Link between shoulder and elbow of an 8 kg robot arm; it also houses both joints' motors. Datum: shoulder axis at mid-width, arm upright; x forward, y left, z up, mm.

- Turret barrel: Ø120, 120 wide, at z 0. Elbow barrel: Ø104, 108 wide, at z 345.
- Reducers, from the left. Shoulder: flange Ø115 × 14, seat y 71, body Ø96, twelve M4 on Ø106. Elbow: flange Ø88 × 10, seat y 75, body Ø72, twelve M4 on Ø80.
- Cable sleeves, from the right, seats y −69 and −63: pilot Ø66, flange Ø82, six M4 on Ø74.
- Motors: 60 square, 140 and 120 long, on sliding plates; belts at y 98.5, centres 135 and 157 from their joints.
- Stop pins: Ø12 at z −50, tip y −51; Ø8 at z 300.5, tip y 45.
- Stop buffer, in the elbow's fork: Ø20 × 10, M6 stud, seat at x −70, y 0, z 230.
- Harness, on the right: Ø13 at x −28, z 80 and Ø12 at x −17, z 172, in P-clips on M4 screws, seats y −76.
- Zero marks: Ø4 gauge pins along y, at z −66 in the left cheek and z 393.5 in the right.
- Both sides get sealed covers.
- Swing: shoulder 65° back, 145° forward; elbow 190° up, 70° down.
- Peaks 300 and 98 N m. Coolant. 3,000 yearly.

Two forks and a hollow middle make a cored casting: A356, gravity die cast on its side, T6, then milled from both sides. At this volume the die pays its way against sand moulds.

The rims stand 170 mm apart, so both reducer flanges end level with the left one. Because the reducers enter from outside, each fork can be one piece with the body, and its bores are finished in line. The forks clear the barrels by 1.5 mm a side.

Both motors lie across the belly at x −41, z 129 and z 193. That is 64.5 mm between axes, or 4.5 mm between frames. The belly is therefore about 102 mm deep at the rims. Ledges at y 78 carry the motor plates.

Main walls are 5 mm, thicker round the seats. At 300 N m each shoulder flange screw carries 300 / (12 × 0.053) = 470 N. The stop-pin holes are reamed 0.03 mm under size for a press fit. Seven threaded bosses on the left rim and six on the right hold the covers.

The model, in build123d:

```python
"""Lower arm."""

import math
from collections import namedtuple
from functools import cache
from itertools import accumulate
from build123d import *

LOWER_ARM = 345
X, Y, Z = Vector(1, 0, 0), Vector(0, 1, 0), Vector(0, 0, 1)
SIDES = {"left": Y, "right": -Y}  # the drives are on the left, the cables on the right
WALL = 5
STOCK = 2
PRINT = 25
DRAFT = math.tan(math.radians(1.5))
GAP = 1.5  # between a fork's cheek and the link that turns in it
BARREL_HALF = 60
ARM_RIM = 85
ARM_OUTLINE = ((0, -68), (34, -58), (56, -33), (65, 0), (57, 31), (38, 58), (23, 88), (15, 122), (13, 162), (13, 203), (15, 240), (26, 277),
               (43, 314), (51, 345), (44, 371), (25, 389), (0, 396), (-25, 389), (-45, 369), (-65, 328), (-81, 285), (-87, 242), (-89, 198),
               (-89, 148), (-88, 100), (-81, 46), (-70, 0), (-57, -37), (-34, -59))
LOWER_CROTCH = ((40, 157), (-18, 78), (-44, 76), (-130, 110))  # floors of the two forks, front to back
UPPER_CROTCH = ((34, 170), (0, 231), (-60, 232), (-130, 228))
ARM_GATE = Vector(-91, 0, 170)  # the flat where the casting was fed
ELBOW_HALF = 54
ARM_SCREWS = {"right": ((-63, -10), (41, 42), (6, 152), (28, 295), (-55, 330), (-83, 154))}  # cover screws, x and z
ARM_SCREWS["left"] = ((-67.5, 20), (-24, -58), (20, 76), *ARM_SCREWS["right"][2:])  # clear of the L reducer's flange
HOME_PIN, HOME_DEPTH, HOME_R = 4, 2, {"S": 78, "L": 66, "U": 48.5, "R": 46, "B": 34.5, "T": 25}
Bolts = namedtuple("Bolts", "circle count size")
Frame = namedtuple("Frame", "width flange pilot bolts shaft shaft_l brake encoder socket")
FRAME_60 = Frame(60, 7, 50, Bolts(70, 4, 5), 14, 30, 32, 20, 10)  # 60 mm servo flange
PIN_UNDER = 0.03
CupSet = namedtuple("CupSet", "ring cup boss")  # width of the circular spline, length of the cup beyond it, diameter of the cup's boss
CUP_SETS = {17: CupSet(6.5, 21.4, 28), 25: CupSet(10, 21.8, 40), 32: CupSet(14, 23.8, 52)}  # the stock rings are 60, 85 and 110 across
Reducer = namedtuple("Reducer", "size ratio flange flange_t bolts body depth out_d out_z out_bolts shaft bore tip lid spigot", defaults=(0, 0))
REDUCERS = {
    "S": Reducer(32, 50, 147, 11, Bolts(132, 12, 5), 115, 32.5, 97, 25, Bolts(72, 12, 5), 54, 36, 43),
    "L": Reducer(32, 80, 115, CUP_SETS[32].ring, Bolts(106, 12, 4), 96, 40.5, 80, -43, Bolts(46, 8, 8), 14, 0, 37, 4, 24),
    "U": Reducer(25, 50, 88, CUP_SETS[25].ring, Bolts(80, 12, 4), 72, 32.5, 60, -35, Bolts(42, 8, 6), 14, 0, 33, 4, 24),
    "R": Reducer(17, 50, 84, 7, Bolts(74, 12, 3), 64, 20, 54, 20, Bolts(43, 12, 3), 32, 19, 55.5),
    "B": Reducer(17, 50, 62, CUP_SETS[17].ring, Bolts(57, 12, 2.5), 52, 19.5, CUP_SETS[17].boss, -21.5, Bolts(22, 6, 4), 8, 0, 18.5, 4, 10),
    "T": Reducer(17, 30, 72, 10, Bolts(57, 8, 3), 50, 16, 44, 22, Bolts(31.5, 6, 3), 8, 0, -42),
}
S_GEAR, L_GEAR, U_GEAR, R_GEAR, B_GEAR, T_GEAR = REDUCERS.values()
FLANGE_TURN = 15  # the L and U flange screws stand this far off the arm's axes
Tooth = namedtuple("Tooth", "pitch inside back height groove depth rim tip")  # inside, back: the belt's faces from its pitch line; tip: radius on a pulley's teeth
HTD_5M, HTD_3M = Tooth(5, 0.57, 1.2, 1.9, 3, 2.2, 2.5, 0.5), Tooth(3, 0.38, 0.8, 1.1, 2, 1.3, 1.5, 0.2)  # ISO 13050 H5M and H3M, grooves as wide as a stock cutter
Belt = namedtuple("Belt", "tooth width length driver driven edge", defaults=(1.5,))  # edge: the pulleys' teeth reach this far past the belt
BELTS = {"S": Belt(HTD_5M, 9, 245, 22, 36), "L": Belt(HTD_5M, 15, 390, 22, 26), "U": Belt(HTD_5M, 15, 450, 22, 32),
         "R": Belt(HTD_3M, 6, 234, 32, 44), "B": Belt(HTD_3M, 6, 450, 24, 32, 0.5), "T": Belt(HTD_3M, 6, 360, 24, 32, 0.5)}


def pitch_radius(belt, teeth):
    return teeth * belt.tooth.pitch / (2 * math.pi)


def span(belt):
    """Centre distance of a belt's pulleys, and the angle of its runs to the line between them."""
    small, large, apart = pitch_radius(belt, belt.driver), pitch_radius(belt, belt.driven), belt.length / 2
    for _ in range(20):
        slant = math.asin((large - small) / apart)
        apart = (belt.length - small * (math.pi - 2 * slant) - large * (math.pi + 2 * slant)) / (2 * math.cos(slant))
    return apart, slant


ARM_MOTOR_Y = 78
ARM_MOTOR_X = -41
L_MOTOR_Z = math.sqrt(span(BELTS["L"])[0] ** 2 - ARM_MOTOR_X ** 2)
U_MOTOR_Z = LOWER_ARM - math.sqrt(span(BELTS["U"])[0] ** 2 - ARM_MOTOR_X ** 2)


def arm_seat(gear):
    """Where the L or U unit seats in the left cheek; its flange ends level with the rim."""
    return ARM_RIM - gear.flange_t


Slide = namedtuple("Slide", "thickness along across travel screw ear")  # a motor plate and its slots; ear: metal outside a slot's middle
SLIDE_60 = Slide(5, (-9, 9), 36, 3, 4, 6)
SLEEVE_PILOT = 66
SLEEVE_FLANGE = 82
SLEEVE_OUT = 9
SLEEVE_BOLTS = Bolts(74, 6, 4)
CLIP_LEG = 8
CLIP_SEAT_Y = -76
CLIPS = ((13, -28, 80, -1), (12, -17, 172, 1))  # bundle, x and z in the lower arm, side of the screw
Track = namedtuple("Track", "way radius pin length seat plug plugs")  # seat: how far from mid-width the pin's hole begins, on the side that way gives
TRACKS = {"L": Track(-Y, 50, 12, 35, ARM_RIM, 14, 3), "U": Track(Y, 44.5, 8, 30, arm_seat(U_GEAR), 10, 2)}
BUFFER_D = 20
BUFFER_STUD = (6, 6)
U_BUFFER = Vector(-70, 0, 230)


def facing(at, way, across=None):
    """The plane through a point that looks along way."""
    return Plane(origin=at, z_dir=way, x_dir=across or (Y if abs(Vector(way).X) > 0.5 else X))


def side(y, x=0, z=0):
    """A plane across the arm at y, with the arm's x and z as its own x and y; it looks along -y."""
    return facing((x, y, z), -Y)


def ring(plane, diameter, count, start=0):
    """Evenly spaced points on a circle in the plane."""
    return [plane.from_local_coords(polar(diameter / 2, start + 360 * k / count)) for k in range(count)]


def grid(plane, along, across):
    return [plane.from_local_coords((a, b)) for a in along for b in across]


def both(size):
    return -size, size


def polar(radius, degrees):
    return radius * math.cos(math.radians(degrees)), radius * math.sin(math.radians(degrees))


def corners(x0, x1, y0, y1):
    return [(x0, y0), (x1, y0), (x1, y1), (x0, y1)]


def tangents(points):
    """The way a smooth closed outline runs at each of its points."""
    steps = [Vector(b) - Vector(a) for a, b in zip((points[-1], *points), (*points, points[0]))]
    return [(a / a.length ** 2 + b / b.length ** 2).normalized() for a, b in zip(steps, steps[1:])]


def inset(points, by):
    """The points of a smooth anticlockwise outline, moved inward."""
    return [(x - by * run.Y, y + by * run.X) for (x, y), run in zip(points, tangents(points))]


def curved(plane, points, like):
    """A face bounded by a closed spline. Sections of one loft are paced like the same outline."""
    pace = [0, *accumulate(math.dist(a, b) for a, b in zip(like, (*like[1:], like[0])))]
    spots = [plane.from_local_coords(at) for at in points]
    first, *_, final = tangents(spots)
    speed = math.dist(points[0], points[-1]) / math.dist(like[0], like[-1])
    return Face(Wire([Edge.make_spline(spots, [first * speed, final * speed], periodic=True, parameters=pace, scale=False)]))


def cornered(plane, points, radius=0):
    """A polygon with rounded corners."""
    with BuildSketch() as outline:
        Polygon(*points, align=None)
        if radius:
            fillet(outline.vertices(), radius)
    return plane * outline.face()


def prism(plane, points, height, radius=0):
    return Solid.extrude(cornered(plane, points, radius), plane.z_dir * height)


def lofted(faces, ruled=False):
    return Solid.make_loft([face.outer_wire() for face in faces], ruled)


def turned(points, plane=Plane.XY):
    """A body of revolution about the plane's normal, from (radius, height) points."""
    return plane * Solid.revolve(cornered(Plane.XZ, points), 360, Axis.Z)


def post(plane, diameter, height, taper=0):
    """A round boss that stands on the plane and narrows by taper a side."""
    return turned([(0, 0), (diameter / 2, 0), (diameter / 2 - taper, height), (0, height)], plane)


def pad(plane, length, width, depth, flare=0.1):
    """A round-ended pad whose top lies in the plane; it widens toward its root."""
    faces = []
    for drop in (0, depth):
        with BuildSketch() as outline:
            SlotOverall(length + 2 * flare * drop, width + 2 * flare * drop)
        faces.append(plane.offset(-drop) * outline.face())
    return lofted(faces)


def slab(outline, half, shrink=0, beyond=0):
    """A link's side outline carried across the arm, with draft from the middle to the rims at +-half."""
    reach = half + beyond
    return lofted([curved(side(y), inset(outline, shrink - (half - abs(y)) * DRAFT), outline) for y in (-reach, 0, reach)], ruled=True)


def creases(part, edges):
    """Those edges at which two faces meet at an angle."""
    def is_sharp(edge):
        normals = [face.normal_at(edge @ 0.5) for face in part.faces() if edge in face.edges()]
        return len(normals) == 2 and normals[0].get_angle(normals[1]) > 10
    return [edge for edge in edges if is_sharp(edge)]


def forked(body, gaps, blend):
    """A link with the gaps of its forks cut out, and their edges rounded."""
    with BuildPart() as link:
        add(body)
        for gap in gaps:
            add(gap, mode=Mode.SUBTRACT)
            fillet(creases(link.part, [edge for edge in link.edges() if gap.distance_to(edge @ 0.5) < 0.01]), blend)
    return link.part


LEAD_IN = 0.5
DRILL_POINT = 140
Cut = namedtuple("Cut", "kind way at size depth cored pitch point", defaults=(0, 0, DRILL_POINT))
PITCH = {2.5: 0.45, 3: 0.5, 4: 0.7, 5: 0.8, 6: 1, 8: 1.25, 10: 1.5}


def point_length(diameter, angle=DRILL_POINT):
    return diameter / 2 / math.tan(math.radians(angle / 2))


def tap_drill(cut):
    """Diameter and depth of the hole under a thread."""
    pitch = cut.pitch or PITCH[cut.size]
    return cut.size - pitch, cut.depth + 3 * pitch


def cutter(cut):
    """What one cut takes away, below the plane z = 0."""
    if cut.kind in ("slot", "track"):
        with BuildSketch() as outline:
            if cut.kind == "slot":
                SlotOverall(max(cut.size), min(cut.size), 90 * (cut.size[1] > cut.size[0]))
            else:
                radius, width, first, arc = cut.size
                SlotArc(Edge.make_circle(radius, start_angle=first, end_angle=first + arc), width)
        return Solid.extrude(outline.face(), -Z * cut.depth)
    if isinstance(cut.size, tuple):
        length, width, radius = cut.size
        return prism(Plane.XY, corners(*both(length / 2), *both(width / 2)), -cut.depth, radius)
    r, depth = cut.size / 2, cut.depth
    mouth = [(r + LEAD_IN, 0), (r, -LEAD_IN)] if cut.kind == "bore" else [(r, 0)]
    if cut.kind == "tap":
        core, deep = tap_drill(cut)
        floor = [(core / 2, -depth), (core / 2, -deep), (0, -deep - point_length(core))]
    else:
        floor = [(0, -depth - point_length(cut.size, cut.point) * (cut.kind in ("drill", "ream")))]
    return turned([(0, 0), *mouth, (r, -depth), *floor])


def machine(cuts):
    """Takes the cuts out of the part that is being built, in their order."""
    for cut in cuts.values():
        tool = cutter(cut)
        with Locations(*(facing(at, cut.way) for at in cut.at)):
            add(tool, clean=False, mode=Mode.SUBTRACT)


def turned_cut(kind, plane, top, floor, size, cored=0):
    """A cut on the plane's own axis, between two levels over it."""
    return Cut(kind, plane.z_dir, [plane.offset(top).origin], size, top - floor, cored)


def tapped_ring(plane, bolts, depth, start=0):
    return Cut("tap", plane.z_dir, ring(plane, bolts.circle, bolts.count, start), bolts.size, depth)


def home_slot(way, at, along, length, depth=HOME_DEPTH):
    return Cut("slot", way, [at], (length, HOME_PIN) if facing(at, way).x_dir == along else (HOME_PIN, length), depth)


ARM_JOINTS = {"L": (L_GEAR, 0, BARREL_HALF), "U": (U_GEAR, LOWER_ARM, ELBOW_HALF)}  # reducer, z, half width of the barrel in the fork


def fork_gap(floor, far, half, root, wall=0):
    """The room between a fork's cheeks, from its floor to far along z; with wall, the metal round it too."""
    with BuildPart() as gap:
        with BuildSketch(side(half + wall)) as outline:
            Polygon(*floor, (floor[-1][0], far), (95, far), (95, floor[0][1]), align=None)
            fillet([v for v in outline.vertices() if (round(v.X), round(v.Y)) in floor[:-1]], 24)
            if wall:
                offset(amount=wall, kind=Kind.INTERSECTION)
        extrude(amount=2 * (half + wall), dir=-Y)
        fillet([e for e in gap.edges() if abs(e.center().Y) > half - 1], root + wall)
    return gap.part


def arm_gaps(wall=0):
    return [fork_gap(LOWER_CROTCH, -95, BARREL_HALF + GAP, 10, wall), fork_gap(UPPER_CROTCH, LOWER_ARM + 80, ELBOW_HALF + GAP, 14, wall)]


@cache
def arm_skin():
    return forked(slab(ARM_OUTLINE, ARM_RIM, beyond=STOCK), arm_gaps(), 4)


@cache
def arm_cores():
    window = FRAME_60.width / 2 + 2
    with BuildPart() as room:
        add(slab(ARM_OUTLINE, ARM_RIM, WALL, PRINT))
        add(arm_gaps(WALL), mode=Mode.SUBTRACT)
        for gear, z, half in ARM_JOINTS.values():  # seats of the reducers and the sleeves
            add(post(side(arm_seat(gear) + STOCK, 0, z), gear.flange + 18, arm_seat(gear) + STOCK - half), mode=Mode.SUBTRACT)
            add(post(side(-half, 0, z), SLEEVE_FLANGE + 14, SLEEVE_OUT + STOCK), mode=Mode.SUBTRACT)
        for x0, x1 in ((-100, ARM_MOTOR_X - window), (ARM_MOTOR_X + window, 30)):  # ledges for the motor plates
            add(prism(side(ARM_MOTOR_Y + STOCK), corners(x0, x1, L_MOTOR_Z - 22, U_MOTOR_Z + 22), 11), mode=Mode.SUBTRACT)
        for name, way in SIDES.items():
            for x, z in ARM_SCREWS[name]:
                on_ledge = name == "left" and L_MOTOR_Z < z < U_MOTOR_Z
                add(post(facing(Vector(x, 0, z) + way * (ARM_RIM + STOCK), -way), 11, 12 if on_ledge else 30, -1), mode=Mode.SUBTRACT)
        add([pad(facing(clip_screw(*clip) + Vector(3 * clip[3], -STOCK), -Y), 20, 12, 14) for clip in CLIPS], mode=Mode.SUBTRACT)
        add(post(facing(stop_pin("L") - Y * STOCK, Y), 2.5 * TRACKS["L"].pin, ARM_RIM - BARREL_HALF), mode=Mode.SUBTRACT)
        add(post(facing(U_BUFFER, -Z), 14, 10), mode=Mode.SUBTRACT)
    return [room.part]


def stop_pin(axis):
    """The mouth of a stop pin's hole."""
    track, (_, z, _) = TRACKS[axis], ARM_JOINTS[axis]
    return Z * (z - track.radius) + track.way * track.seat


def clip_screw(bundle, x, z, way):
    return Vector(x + way * (bundle / 2 + CLIP_LEG), CLIP_SEAT_Y, z)


def cheek_cuts(name, gear, z, half):
    drive, cable, sleeve_seat = facing(Z * z, Y), facing(Z * z, -Y), half + SLEEVE_OUT
    return {
        f"{name} flange seat": turned_cut("pocket", drive, ARM_RIM, arm_seat(gear), gear.flange + 1.5),
        f"{name} reducer bore": turned_cut("bore", drive, arm_seat(gear), half, gear.body),
        f"{name} flange threads": tapped_ring(drive.offset(arm_seat(gear)), gear.bolts, 11.5, FLANGE_TURN),
        f"{name} sleeve seat": turned_cut("pocket", cable, ARM_RIM, sleeve_seat, SLEEVE_FLANGE + 2),
        f"{name} sleeve bore": turned_cut("bore", cable, sleeve_seat, half, SLEEVE_PILOT),
        f"{name} sleeve threads": tapped_ring(cable.offset(sleeve_seat), SLEEVE_BOLTS, 9),
    }


ARM_CUTS = {
    **{f"{name} rim": Cut("face", way, [Vector(-13, 0, 164) + way * (ARM_RIM + STOCK)], (164, 470, 0), STOCK) for name, way in SIDES.items()},
    **{f"{name} cover threads": Cut("tap", way, [Vector(x, 0, z) + way * ARM_RIM for x, z in ARM_SCREWS[name]], 4, 9.5) for name, way in SIDES.items()},
    **cheek_cuts("L", *ARM_JOINTS["L"]),
    **cheek_cuts("U", *ARM_JOINTS["U"]),
    "motor plate seats": Cut("pocket", Y, [(ARM_MOTOR_X, ARM_MOTOR_Y + STOCK, z) for z in (L_MOTOR_Z, U_MOTOR_Z)], (85, 39, 4), STOCK),
    **{f"{name} motor plate threads": Cut("tap", Y, grid(facing((ARM_MOTOR_X, ARM_MOTOR_Y, z), Y), both(SLIDE_60.across), SLIDE_60.along), 4, 10.5)
       for name, z in (("L", L_MOTOR_Z), ("U", U_MOTOR_Z))},
    "gate mark": Cut("face", Y, [ARM_GATE + Vector(-10, 12, 0)], (20, 100, 0), 24),
    "clip seats": Cut("spot", -Y, [clip_screw(*clip) - Y * STOCK for clip in CLIPS], 18, STOCK),
    "clip threads": Cut("tap", -Y, [clip_screw(*clip) for clip in CLIPS], 4, 8),
    "U stop pin seat": Cut("spot", Y, [stop_pin("U") + Y * STOCK], TRACKS["U"].pin + 4, STOCK),
    **{f"{axis} stop pin hole": Cut("ream", track.way, [stop_pin(axis)], track.pin - PIN_UNDER, track.seat - ARM_JOINTS[axis][2]) for axis, track in TRACKS.items()},
    "buffer seat": Cut("spot", Z, [U_BUFFER + Z * 4], BUFFER_D + 2, 4),
    "buffer thread": Cut("tap", Z, [U_BUFFER], BUFFER_STUD[0], 12.5),
    "L home slot": home_slot(-Z, (0, BARREL_HALF + 3, -HOME_R["L"] - HOME_PIN), Y, 12, 1.5 * HOME_PIN),
    "U home slot": home_slot(Z, (0, -ELBOW_HALF - 2, LOWER_ARM + HOME_R["U"] + HOME_PIN), Y, 12, 1.5 * HOME_PIN),
}
blank = arm_skin()
cuts = ARM_CUTS
cores = arm_cores()

with BuildPart() as piece:
    add(blank)
    for core in cores:
        add(core, mode=Mode.SUBTRACT)
    machine(cuts)

result = piece.part
```
